Two M10 hand screws press a survey boat's bow drive onto its mounting board, and this crosspiece is what they push back against. Measured from the middle, it lies in front of two upright legs, each 15 mm thick with its inner face 29.5 mm out; one M6 × 40 screw comes forward through the centre of each. The board's face is 88 mm ahead of the legs. Each hand screw gives about 2.5 kN, and must be free to pass beside the legs to a handle behind them. It works in spray and is undone often. Yearly need: 20 pieces.

The hand screws push the piece back against the legs, so the M6 screws only keep it in place. What matters is bending and thread wear.

The M10 threads sit 54 mm from the middle. There a hand screw passes the leg's outer face, at 44.5 mm, with 4.5 mm to spare. It then acts 17 mm outside the leg's centre: 2,500 × 0.017 = 42.5 N m. The bar is 24 mm high and 19 mm thick. At the M6 hole 18 mm of height is left, and the stress is 42,500 / 1,083 mm³ = 39 MPa, low for 6061-T6.

The same 19 mm gives the M10 threads nearly two diameters of length, which helps a screw that is worked by hand each trip.

It is milled from plate, 134 mm long with fully rounded ends that leave nothing to catch a hand or cable, then tapped and anodised.

CAD program (CadQuery, mm):

```python
"""Clamp bridge, drawn lying: the face that meets the legs is on top, at z = 0, and its height runs along y."""

import cadquery as cq

CHEEK_X = 29.5
CHEEK_T = 15
CHEEK_MID = CHEEK_X + CHEEK_T / 2
BRIDGE_L = 134
BRIDGE_H = 24
BRIDGE_T = 19
CLAMP_X = 54
SIDES = (1, -1)  # starboard, port

result = (
    cq.Workplane("XY")
    .slot2D(BRIDGE_L, BRIDGE_H)
    .extrude(-BRIDGE_T)
    .pushPoints([(side * CLAMP_X, 0) for side in SIDES])
    .circle(10 / 2)
    .cutBlind(-BRIDGE_T)
    .pushPoints([(side * CHEEK_MID, 0) for side in SIDES])
    .circle(6 / 2)
    .cutBlind(-BRIDGE_T)
)
```
